- One of two wobbling discs in the 20:1 cycloid stage of a robot's leg joint.
- Datum: the disc's own centre, which circles 1.5 from the joint's axis.
- Ring: 21 hardened pins, 6 across, on an 80 circle about the joint's axis.
- Output: six hardened pins, 8 across, on a 52 circle about the same axis.
- Clocking: when the disc's centre lies on +y of the joint's axis, with the joint at zero, a ring pin and an output pin both lie on +x. The second disc is the same part, turned over about x.
- Cam: 20.4 across, with a full set of rollers, 4 across and 6 long, running directly in the disc.
- Side room: 6.5 between the cam's collar and washer.
- Load: 80 N m at peak through each disc, cam at about 200 rpm, EP2 grease.
- Low play matters, since it appears at the foot.
- Need: 110 a year.

With 21 pins and 20:1 the disc has 20 lobes, one fewer than the pins. Their shape follows from pin circle, pin size and throw, set back by 0.05 for play. That makes it about 77 across the tips.

Rollers and pins run on the disc itself, so it must be hard. I take O1 gauge plate, 6.35 thick, which fits the 6.5 room without facing. The laser cuts the blank, and the mill roughs lobes and output holes with 0.2 left on. O1 grows by up to about 0.2% in hardening. That is 0.08 at the lobe tips, more than the 0.05 of play, and a disc finished soft could jam. So a 5 mm carbide cutter finishes lobes and output holes after hardening. The raceway is then ground true to the lobes, to 28.43: the cam, two rollers and 0.03 of play.

The output holes are the pin, twice the throw and play: 8 + 3 + 0.1 = 11.1. They leave 3.9 mm of steel to the lobe roots and 6.2 to the raceway. Six plain holes, 8 across, sit between them, with webs of 3.9.

The model, in CadQuery:

```python
"""Large disc."""

import math
import cadquery as cq

LOBES = 21          # hardened pins, bedded in the ring; a disc has one lobe less, and the stage gives 20:1
DISC_PLAY = 0.05
ROLLER_PLAY = 0.03  # on the diameter, in a cam's roller bearing
OUTPUT_PINS = 6


class Drive:
    """Sizes that follow from those of a drive class."""

    def __init_subclass__(d):
        d.disc_bore = d.cam_d + 2 * d.roller_d + ROLLER_PLAY


class Large(Drive):
    lobe_circle, lobe_d, throw, disc_width = 80, 6, 1.5, 6.35
    cam_d, roller_d = 20.4, 4
    pin_circle, pin_d = 52, 8


def polar(radius, angle, centre=(0, 0)):
    return centre[0] + radius * math.cos(math.radians(angle)), centre[1] + radius * math.sin(math.radians(angle))


def disc_lobes(d, play=DISC_PLAY):
    """Arcs along the disc's cycloid, for a disc whose centre lies on +y of the ring's."""
    radius, ratio = d.lobe_circle / 2, LOBES - 1
    first = -90 / ratio

    def spot(lobes):
        t = 360 * lobes / ratio
        centre = polar(-d.throw, first + LOBES * t, polar(radius, first + t))
        normal = polar(-d.throw * LOBES, first + LOBES * t, polar(radius, first + t))
        return polar(-d.lobe_d / 2 - play, math.degrees(math.atan2(normal[1], normal[0])), centre)

    knots = (-0.06, 0.06, 0.14, 0.3, 0.7, 0.86, 0.94)
    return [[spot(k + a), spot(k + (a + b) / 2), spot(k + b)] for k in range(ratio) for a, b in zip(knots, knots[1:])]


def pin_hole_d(d):
    return d.pin_d + 2 * d.throw + 2 * DISC_PLAY


def make_disc(d):
    arcs = disc_lobes(d)
    outline = cq.Workplane("XY", origin=(0, 0, -d.disc_width / 2)).moveTo(*arcs[0][0])
    for _, middle, end in arcs:
        outline = outline.threePointArc(middle, end)
    return (
        outline.close()
        .pushPoints([(0, 0)]).circle(d.disc_bore / 2)
        .polarArray(d.pin_circle / 2, 0, 360, OUTPUT_PINS).circle(pin_hole_d(d) / 2)
        .polarArray(d.pin_circle / 2, 180 / OUTPUT_PINS, 360, OUTPUT_PINS).circle(d.pin_d / 2)
        .extrude(d.disc_width)
    )


result = make_disc(Large)
```
